A disc brush 510 mm across turns under a steel deck plate on a cleaning robot. This cover keeps its spray in and fingers out.

Datum: underside of the deck plate, on the brush's axis.
- The plate is 400 mm across, with a lug for the guide roller that reaches 254 mm from the axis toward the wall, and has six M6 threads on a 350 mm circle. Four M8 motor screws end flush with it on a 136 mm circle.
- Reaching below it: the motor's 70 mm boss by 6 mm, a 12 mm water nozzle by 6 mm at radius 115 mm, and a roller's M8 screw by 5 mm at radius 240 mm.
- Angles from straight ahead, counter-clockwise seen from above: first M6 thread 0°, nozzle 20°, first motor screw 45°; threads and motor screws are evenly spaced. The roller's screw is 30 mm behind the axis and 238 mm to its right, where the wall is.
- Brush back: from 54 to 70 mm down. Hub: 54 mm across at 12 mm down.
- A rubber skirt grips a 4 mm edge, 12 mm high, about 80 mm down.
- The guide roller's edge is 278 mm from the axis toward the wall; stay inside it.
- Detergent, knocks and scrapes.
- 500 a year.

What is wanted is a wide, shallow, thin-walled bowl, 500 times a year. Vacuum forming in ABS suits that: one cheap tool, and a sheet that stands detergent and knocks. The 4 mm wall is also the edge that the skirt needs. Forming stretches the sheet to about 1.5 times its area, so 4 mm sheet would end near 2.6 mm and leave the skirt loose: start from 6 mm sheet, and measure the edge on the first bowls.

The bowl is stepped. The upper drum has a radius of 250 mm and lies flat against the deck plate. At 48 mm down it steps out to a ring of 271 mm, which passes the brush's edge with about 12 mm to spare. The step also stiffens the rim. At its lower edge the ring reaches 273 mm, inside the roller's 278 mm.

The ring has 3° of draft and the drum slightly more, with rounded corners, so that it leaves the tool. It is trimmed at 80 mm down. Drilled holes clear the boss (76 mm), nozzle (16 mm), motor screws and roller screw (10 mm); six of 6.6 mm take the fixing screws.

CAD program (OpenSCAD, mm):

```openscad
// Shroud. x forward, y to the left, z up from the floor under the raised brush; the underside of the deck plate is at z = 160.

$fn = 96;

COVER_T = 4;
SHROUD_Z = 80;
RING_Z = 112;
DECK_Z = 160;
MOTOR_SCREWS = ring(68, 4, 45);
SHROUD_SCREWS = ring(175, 6);
NOZZLE_R = 115;
DECK_ROLLER = [-30, -238];  // the roller meets a wall before the shroud and its skirt do
NOZZLE_AT = ring(NOZZLE_R, 1, 20)[0];

TURN_FN = 240;  // facets round the shroud
ARC_STEPS = 10;  // facets in each rounded corner of its outline
eps = 0.01;

function ring(r, count, start = 0) =
    [for (k = [0 : count - 1]) r * [cos(start + 360 * k / count), sin(start + 360 * k / count)]];

function ring_r(z) = 271 + (RING_Z - z) * tan(3);

function unit(v) = v / norm(v);

function xy(c) = [c[0], c[1]];

// Points of the arc with radius r that rounds corner p, between its neighbours before and after.
function arc(before, p, after, r) =
    let (
        a = unit(before - p),
        b = unit(after - p),
        half = acos(a * b) / 2,
        run = r / tan(half),
        centre = p + unit(a + b) * r / sin(half),
        from = p + a * run - centre,
        to = p + b * run - centre,
        start = atan2(from[1], from[0]),
        turn = atan2(to[1], to[0]) - start,
        sweep = turn - 360 * round(turn / 360)
    )
    [for (k = [0 : ARC_STEPS])
        centre + r * [cos(start + sweep * k / ARC_STEPS), sin(start + sweep * k / ARC_STEPS)]];

// Lines through corners [u, v], rounded where a corner is [u, v, radius].
module sketch(corners) {
    n = len(corners);
    polygon([
        for (k = [0 : n - 1])
            let (c = corners[k])
            for (p = len(c) < 3
                    ? [c]
                    : arc(xy(corners[(k + n - 1) % n]), xy(c), xy(corners[(k + 1) % n]), c[2]))
                p
    ]);
}

// Outline in radius and z, set in by w.
module shroud_form(w = 0) {
    sketch([
        [0, SHROUD_Z - w],
        [ring_r(SHROUD_Z - w) - w, SHROUD_Z - w],
        [ring_r(RING_Z - w) - w, RING_Z - w, 7 - w],
        [253 - w, RING_Z - w, 2 + w],
        [250 - w, DECK_Z - w, 8 - w],
        [0, DECK_Z - w]
    ]);
}

// Holes down through the top of the shroud.
module holes(d, points) {
    depth = COVER_T + 2;
    for (p = points)
        translate([p[0], p[1], DECK_Z - depth])
            cylinder(d = d, h = depth + eps);
}

difference() {
    rotate_extrude($fn = TURN_FN)
        difference() {
            shroud_form();
            shroud_form(COVER_T);
        }
    holes(76, [[0, 0]]);
    holes(16, [NOZZLE_AT]);
    holes(6.6, SHROUD_SCREWS);
    holes(10, concat(MOTOR_SCREWS, [DECK_ROLLER]));
}
```
